The top half of a palm-sized quadcopter carries all its other pieces through 1 m drops and 0.85 N of lift per motor, 20,000 a year. From the centre on the ground, x forward, y left: the lower half joins at z 33, screwed on the diagonals at radii 44 and 56.5; 17 mm motors stand on z 37 at (±52, ±52), four M1.6 screws on 9 mm; lamp boards reach z 30.4, fixed across the arm 7.2 mm to either side of each motor axis, by one screw and one 1.7 mm peg hole; the main boards reach z 38.2, with screws at ±23.5 and 2.2 mm pin holes at ±(24.5, −18). The lower half and all these boards take 1.7 mm tapping screws. Each side has a 1 mm sensor board, 9.2 high, facing out at 31.1, z 33, emitter (5 mm) central, receiver 11 mm toward +x or +y; then a 5 mm button (left, x −9, z 33), microSD (right, x −11.8, z 36), micro-USB (rear, y −9, z 40.7) and a lid with a 42.8 mm square lip.

Everything hangs from this piece, so it is a single ABS moulding with 1.2 mm main walls: a shallow dome that runs out into four hollow arms. The mould parts at z 33, through the middle of the emitters, receivers and button. Their openings are therefore half-round notches, and only the card slot and the USB port need slides.

Each motor stands in a well of 17.8 mm at its floor, so the 17 mm bell turns free. The floor is 1.2 mm thick and has a 4.8 mm hole under the shaft and a slot for the wires.

Bosses of 3.8 mm with 1.35 mm pilots take the screws of the lower half, the main boards and the lamp boards. Two tapered pins, 2 mm across, locate the main boards before any screw goes in. The sensor boards slide into ribs with 1.15 mm slots, so they need no screws. Ordinary 1 mm board may be 1.1 mm thick, and would jam by 0.06 mm in a 1.04 mm slot. A thin one of 0.9 mm has 0.25 mm of play, which does an infrared sensor no harm. The lower half holds the other edge of these boards, so its designer is asked for 1.15 mm slots too, before the moulds are cut: at 1.04 mm a thick board would still jam there. One further rib stops the button. The lid's opening is 43 mm square, which leaves its lip 0.1 mm a side.

CAD program (FreeCAD, mm):

```python
"""Upper shell."""

import math
import FreeCAD as App
import Part
from FreeCAD import Vector

MOTOR_XY = 52
ARM_R = MOTOR_XY * math.sqrt(2)
ARMS = {"front left": 45, "rear left": 135, "rear right": 225, "front right": 315}
SEAM = 33
WALL = 1.2
FLANK = 35.3  # half the body's width at the seam
FLANK_DRAFT = 2
ARM_HALF = 5.3
ROOT_R = 19  # where a flank turns into an arm
ARM_END = 67  # the arms end inside the pods
CREASE, ARM_ROUND = 1.4, 4.2  # the edge of the dome is crisp on the flanks and round on the arms
ROUND_FROM, ROUND_TO = 14, 38
APEX, DOME_R, ARM_TOP, DOME_BLEND = 50, 120, 38.6, 14  # a spherical dome that blends into the level of the arms
DRAFT, WELL_DRAFT = 0.6, 1.3  # ribs, bosses and pins; the motors' wells
RIB = 1
POD_R, POD_TOP_R, POD_TOP = 12.2, 10, 43
UPPER_BLEND = 2
WELL_R = 8.9
FLOOR_TOP, FLOOR = 37, 1.2
CLIP_HOLE = 4.8
WIRE_SLOT, WIRE_SLOT_AT = (3.7, 5.2), 6.4  # the motor's plug passes it
LIGHT_Z = 29.6
LIGHT_T = 0.8
LIGHT_POSTS = 7.2
PEG_POST = 2.4
PEG_D = 1.6
ARM_WIRE, WIRE_GRIP, WIRE_LANE, COMB_TOP = 0.8, 0.04, 2.7, 36  # 28 AWG, pressed into combs beside the bosses
PILOT = 1.35
BOSS_D = 3.8
BOSS_END = SEAM - 0.8
SCREW_SEAT = BOSS_END - WALL
SHELL_SCREWS_R, SHELL_SCREW_L = (44, 56.5), 6
BOARD_SCREW_XY, BOARD_SCREW_L = 23.5, 13
MOTOR_SCREW_D = 1.6
MOTOR_PCD = 9
SENSOR_SIDES = {0: 1, 90: -1, 180: -1, 270: 1}  # flank: the way its receiver lies
EMITTER_HOLE = 5.8
RECEIVER_HOLE = 3.8
RECEIVER_AT = 11
CARD_X, CARD_Z, CARD_SLOT = -11.8, 36, (13.6, 1.6)  # microSD, 15 x 11 x 1
USB_Y, USB_Z, USB_PORT = -9, 40.7, (9, 3.2)  # micro-USB B plug, 6.85 x 1.8
BUTTON_X = -9
BUTTON_D = 5
BUTTON_PLAY = 0.2
FLANGE_D, FLANGE_T, FLANGE_FACE = 8, 1.2, 33.95  # the button's flange
BUTTON_TRAVEL = 0.7
OPENING, OPENING_CORNER = 43, 6.5
BOARD_T = 1
VIDEO_Z = 37.2
SPACER_H = 6
BOARD_PINS = [(24.5, -18), (-24.5, 18)]
PIN_D = 2
FLIGHT_Z = VIDEO_Z - SPACER_H - BOARD_T
SENSOR_FACE = 31.1
SENSOR_H = 9.2
NEAR_RIB, FAR_RIB, SENSOR_GRIP, SENSOR_PLAY = -3.7, 14, 1.6, 0.15  # slotted ribs in both shells; 1 mm board may be 1.1 thick
CHEEK, CHEEK_W, STOP_CHEEK = 1.4, 3.2, 2.4  # what backs an infrared board, and the button
BOARD_SCREWS = [(x * BOARD_SCREW_XY, y * BOARD_SCREW_XY) for x in (1, -1) for y in (1, -1)]


def place(angle, x=0, y=0, z=0):
    """The point x, y, z of a frame that is turned about Z."""
    turn = App.Rotation(Vector(0, 0, 1), angle)
    return App.Placement(turn.multVec(Vector(x, y, z)), turn)


def at(places, shape):
    """A copy of the shape at each place."""
    return [shape.transformed(p.toMatrix()) for p in places]


PODS = [place(a, ARM_R) for a in ARMS.values()]  # x points out along the arm
SHELL_SCREWS = [place(a, r) for a in ARMS.values() for r in SHELL_SCREWS_R]
LIGHT_SCREWS, LIGHT_PEGS = ([place(a, ARM_R, y) for a in ARMS.values()] for y in (-LIGHT_POSTS, LIGHT_POSTS))


def tan(degrees):
    return math.tan(math.radians(degrees))


def outline(*points):
    """A face in the XZ plane from its corners (x, z)."""
    corners = [Vector(x, 0, z) for x, z in points]
    return Part.Face(Part.makePolygon(corners + corners[:1]))


def turned(*points):
    """The outline (r, z) revolved about Z."""
    return outline(*points).revolve(Vector(0, 0, 0), Vector(0, 0, 1), 360)


def post(d, tip, root, draft=DRAFT):
    """A drafted boss or pin: d across at the height of its tip, wider toward its root."""
    return turned((0, tip), (d / 2, tip), (d / 2 + abs(root - tip) * tan(draft), root), (0, root))


def rectangle(x, y, z, corner=0):
    """A centred rectangular wire at height z, with round corners if asked."""
    x, y = x / 2 - corner, y / 2 - corner
    centres = [Vector(x, y, z), Vector(-x, y, z), Vector(-x, -y, z), Vector(x, -y, z)]
    if not corner:
        return Part.makePolygon(centres + centres[:1])
    arcs = [Part.ArcOfCircle(Part.Circle(c, Vector(0, 0, 1), corner), k * math.pi / 2, (k + 1) * math.pi / 2)
            for k, c in enumerate(centres)]
    edges = []
    for arc, following in zip(arcs, arcs[1:] + arcs[:1]):
        edges += [arc.toShape(), Part.makeLine(arc.EndPoint, following.StartPoint)]
    return Part.Wire(edges)


def prism(x, y, tip, root, corner=0, draft=DRAFT):
    """A drafted rib or block: x by y at the height of its tip, wider toward its root."""
    grow = abs(root - tip) * tan(draft)
    wide = rectangle(x + 2 * grow, y + 2 * grow, root, corner + grow if corner else 0)
    return Part.makeLoft([rectangle(x, y, tip, corner), wide], True, True)


def crown(r, inset=0):
    """Height of the dome at radius r, inset under its skin."""
    radius, blend, drop = DOME_R - inset, DOME_BLEND + inset, APEX - ARM_TOP
    slope = math.acos(1 - drop / (radius + blend))
    if r <= radius * math.sin(slope):
        fall = radius - math.sqrt(radius**2 - r**2)
    else:
        fall = drop - blend + math.sqrt(blend**2 - max((radius + blend) * math.sin(slope) - r, 0) ** 2)
    return APEX - (inset + fall)


def flank(along, inset=0):
    """Half the width at the seam, at this place along a flank, and how much a slanting wall is stretched there."""
    radius = ROOT_R + inset
    past = max(abs(along) - (FLANK - ARM_HALF * math.sqrt(2) - ROOT_R * tan(22.5)), 0)
    bend = min(past, radius / math.sqrt(2))
    rise = math.sqrt(radius**2 - bend**2)
    return FLANK - inset + radius - rise + past - bend, radius / rise


def dome(inset=0, past=0):
    """The dome as a disc that runs out at the level of the arms, down to the seam or past it."""
    radius, blend = DOME_R - inset, DOME_BLEND + inset
    slope = math.acos(1 - (APEX - ARM_TOP) / (radius + blend))
    r1, r2, base = radius * math.sin(slope), (radius + blend) * math.sin(slope), SEAM - past
    top, a, b, c, d, end = (Vector(r, 0, crown(r, inset)) for r in (0, r1 / 2, r1, (r1 + r2) / 2, r2, ARM_END))
    rest = Part.makePolygon([d, end, Vector(ARM_END, 0, base), Vector(0, 0, base), top])
    profile = Part.Wire([Part.Arc(top, a, b).toShape(), Part.Arc(b, c, d).toShape(), *rest.Edges])
    return Part.Face(profile).revolve(Vector(0, 0, 0), Vector(0, 0, 1), 360)


def scoop(inset):
    """What is cut from the dome between two arms: a drafted flank with its rounded edge."""
    sections = []
    for x in (2.5 * k for k in range(-20, 21)):
        y, stretch = flank(x, inset)
        wall = lambda z: (y - tan(FLANK_DRAFT) * stretch * (z - SEAM), z)
        t = min(max((abs(x) - ROUND_FROM) / (ROUND_TO - ROUND_FROM), 0), 1)
        t = t * t * (3 - 2 * t)
        size = CREASE + t * (ARM_ROUND - CREASE) - 0.55 * inset
        edge = wall(crown(math.hypot(x, wall(crown(math.hypot(x, y), inset))[0]), inset))
        inward = edge[0] - (1.5 - t / 2) * size * stretch
        roof = (inward, crown(math.hypot(x, inward), inset) + 0.12)
        foot, knee = wall(SEAM - 3), wall(edge[1] - size * (1 + t / 5))
        foot, knee, edge, roof = (Vector(x, *p) for p in (foot, knee, edge, roof))
        bend = Part.BezierCurve()
        bend.setPoles([knee, edge, roof])
        rest = Part.makePolygon([roof, Vector(x, inward, SEAM + 32), Vector(x, 75, SEAM + 32), Vector(x, 75, foot.z), foot])
        sections.append(Part.Wire([Part.makeLine(foot, knee), bend.toShape(), *rest.Edges]))
    return Part.makeLoft(sections, True, False, False, 8)


def hull(inset=0):
    """Body and arms; with an inset, the room in them, which reaches 2 past the seam."""
    cuts = at([place(a) for a in (0, 90, 180, 270)], scoop(inset))
    return dome(inset, 2 if inset else 0).cut(cuts).removeSplitter()


def seam_notches():
    """The round openings that lie half in each shell: emitters, receivers and the power button."""
    holes = [(90, -BUTTON_X, BUTTON_D + 2 * BUTTON_PLAY)]
    for angle, way in SENSOR_SIDES.items():
        holes += [(angle, 0, EMITTER_HOLE), (angle, way * RECEIVER_AT, RECEIVER_HOLE)]
    lying = App.Placement(Vector(0, 0, 0), App.Rotation(Vector(0, 1, 0), 90))
    return [Part.makeCylinder(d / 2, 3, Vector(0, 0, -1.5)).transformed((place(angle, FLANK - 0.5, y, SEAM) * lying).toMatrix())
            for angle, y, d in holes]


def slotted_rib(cheek, spread, slot, reach, grip):
    """A rib behind a flank (+x). Its slot (from, to) ends reach from the seam, is grip deep and has a lead-in;
    the cheek behind it spreads to one side, toward y = spread.."""
    (back, front), end = slot, SEAM + reach
    tip, knee = end - grip, end - 0.6 * grip
    rib = prism(FLANK - back + cheek, WALL, tip, APEX).translated(Vector((back - cheek + FLANK) / 2, 0, 0))
    if spread:
        block = prism(cheek - 0.04, abs(spread), tip, APEX)
        rib = rib.fuse(block.translated(Vector(back - cheek / 2 - 0.02, spread / 2, 0))).removeSplitter()
    gap = outline((back, end), (front, end), (front + 0.02, knee), (front + 0.4, tip - 0.1),
                  (back - 0.4, tip - 0.1), (back - 0.02, knee))
    return rib.cut(gap.translated(Vector(0, -2 * CHEEK_W, 0)).extrude(Vector(0, 4 * CHEEK_W, 0)))


def flank_ribs():
    """Each infrared board stands in two slots of either shell, and the button's flange in one, whose cheek is its stop."""
    slot, ribs = (SENSOR_FACE - BOARD_T - SENSOR_PLAY / 2, SENSOR_FACE + SENSOR_PLAY / 2), []
    for angle, way in SENSOR_SIDES.items():
        for along, spread in ((NEAR_RIB, CHEEK_W - WALL / 2), (FAR_RIB, 0)):
            rib = slotted_rib(CHEEK, way * spread, slot, SENSOR_H / 2 + SENSOR_PLAY, SENSOR_GRIP)
            ribs += at([place(angle, 0, way * along)], rib)
    stop = slotted_rib(STOP_CHEEK, 0, (FLANGE_FACE - FLANGE_T - BUTTON_TRAVEL, FLANK), FLANGE_D / 2 + BUTTON_PLAY, 1.25)
    return ribs + at([place(90, 0, -BUTTON_X)], stop)


def upper_form():
    """The outside of the upper shell, with the wells that the motors stand in."""
    pod = turned((0, SEAM), (POD_R, SEAM), (POD_TOP_R, POD_TOP), (0, POD_TOP))
    well = post(2 * WELL_R, FLOOR_TOP, POD_TOP + 1, WELL_DRAFT)
    form = hull().fuse(at(PODS, pod)).removeSplitter()
    # where the arms run into the pods
    joints = [e for e in form.Edges if e.CenterOfMass.z > SEAM + 0.01
              and ARM_R - POD_R - 1 < math.hypot(e.CenterOfMass.x, e.CenterOfMass.y) < ARM_END - 1]
    return form.makeFillet(UPPER_BLEND, joints).cut(at(PODS, well))


def wire_comb():
    """A rib across an arm, through a screw boss, with a slot on either side that grips the wires."""
    half, tip = (ARM_WIRE - WIRE_GRIP) / 2, SEAM + 0.1
    slots = []
    for lane in (-WIRE_LANE, WIRE_LANE):
        points = [(-half + 0.03, COMB_TOP), (-half, tip + 0.3), (-half - 0.3, tip - 0.1),
                  (half + 0.3, tip - 0.1), (half, tip + 0.3), (half - 0.03, COMB_TOP)]
        corners = [Vector(-RIB, lane + y, z) for y, z in points]
        slots.append(Part.Face(Part.makePolygon(corners + corners[:1])).extrude(Vector(2 * RIB, 0, 0)))
    return prism(RIB, 2 * ARM_HALF + 4, tip, APEX).cut(slots)


def peg(shoulder, tip):
    """A pin that passes a board, with a cone to lead it in."""
    lead = math.copysign(0.3, shoulder - tip)
    return turned((0, tip), (PEG_D / 2 - 0.3, tip), (PEG_D / 2, tip + lead), (PEG_D / 2 + 0.02, shoulder), (0, shoulder))


def upper_room():
    """All that is hollow in the upper shell, seen from below."""
    under = FLOOR_TOP - FLOOR
    lean = (POD_R - POD_TOP_R) / (POD_TOP - SEAM)
    pod = turned((0, SEAM - 5), (POD_R - WALL + 5 * lean, SEAM - 5), (POD_R - WALL - (under - SEAM) * lean, under), (0, under))
    board_top, light_top = VIDEO_Z + BOARD_T, LIGHT_Z + LIGHT_T
    pin = turned((0, VIDEO_Z - 1), (PIN_D / 2 - 0.5, VIDEO_Z - 1), (PIN_D / 2, VIDEO_Z), (PIN_D / 2 + (APEX - VIDEO_Z) * tan(DRAFT), APEX), (0, APEX))
    room = hull(WALL)
    room = room.cut(at(PODS, post(2 * (WELL_R + WALL), under - 0.5, POD_TOP)))
    room = room.fuse(at(PODS, pod)).removeSplitter()
    room = room.fuse(prism(OPENING, OPENING, APEX + 1, SEAM + 7, OPENING_CORNER, draft=1)).removeSplitter()

    # holes in the pod floors: shaft clip, wires, motor screws
    holes = [post(CLIP_HOLE, FLOOR_TOP + 0.5, under - 0.5),
             prism(*WIRE_SLOT, FLOOR_TOP + 0.5, under - 0.5, 1.2).translated(Vector(-WIRE_SLOT_AT, 0, 0)),
             *at([place(a, MOTOR_PCD / 2) for a in (45, 135, 225, 315)], post(MOTOR_SCREW_D + 0.2, FLOOR_TOP + 0.5, under - 0.5))]
    room = room.fuse([h for hole in holes for h in at(PODS, hole)]).removeSplitter()

    # a boss and a peg for each light board
    room = room.cut(at(LIGHT_SCREWS, post(BOSS_D, light_top, FLOOR_TOP)))
    room = room.fuse(at(LIGHT_SCREWS, post(PILOT, LIGHT_Z + SHELL_SCREW_L + 0.5, light_top - 1))).removeSplitter()
    room = room.cut(at(LIGHT_PEGS, post(PEG_POST, light_top, FLOOR_TOP)) + at(LIGHT_PEGS, peg(light_top, LIGHT_Z - 0.5)))
    room = room.cut(flank_ribs()).removeSplitter()

    # bosses for the shell screws and the boards
    room = room.cut(at(SHELL_SCREWS, wire_comb()))
    room = room.cut(at(SHELL_SCREWS, post(BOSS_D, BOSS_END, APEX)))
    room = room.fuse(at(SHELL_SCREWS, post(PILOT, SCREW_SEAT + SHELL_SCREW_L + 0.5, BOSS_END - 1))).removeSplitter()
    # the tall ones are cored up to the wall
    core = post(PILOT - 0.3, crown(SHELL_SCREWS_R[0], WALL) - 0.2, SEAM)
    room = room.fuse(at([place(a, SHELL_SCREWS_R[0]) for a in ARMS.values()], core)).removeSplitter()
    board_screws = [place(0, x, y) for x, y in BOARD_SCREWS]
    room = room.cut(at(board_screws, post(BOSS_D, board_top, APEX)))
    room = room.fuse(at(board_screws, post(PILOT, FLIGHT_Z + BOARD_SCREW_L + 0.8, board_top - 1))).removeSplitter()
    room = room.cut(at([place(0, x, y) for x, y in BOARD_PINS], pin))
    return room.fuse(seam_notches()).removeSplitter()


def port(size, corner):
    """An opening through a flank (+x) that widens outward."""
    upright = App.Placement(Vector(0, 0, 0), App.Rotation(Vector(1, 1, 1), 120))  # x to y, y to z, z to x
    return prism(*size, FLANK - 3, FLANK + 3, corner, draft=1).transformed(upright.toMatrix())


def card_slot():
    return port(CARD_SLOT, 0.3).transformed(place(-90, 0, CARD_X, CARD_Z).toMatrix())


def usb_port():
    return port(USB_PORT, 0.9).transformed(place(180, 0, -USB_Y, USB_Z).toMatrix())


def boss_ends():
    """Stock for the bosses and pegs that stand past the seam."""
    return [*at(SHELL_SCREWS, post(BOSS_D + 1, BOSS_END - 0.5, SEAM + 0.5)),
            *at(LIGHT_SCREWS + LIGHT_PEGS, post(BOSS_D + 1, LIGHT_Z - 1, SEAM + 0.5))]


part = upper_form().fuse(boss_ends()).removeSplitter()
part = part.cut(upper_room())
part = part.cut([card_slot(), usb_port()])

result = part.removeSplitter()
Part.show(result)
```
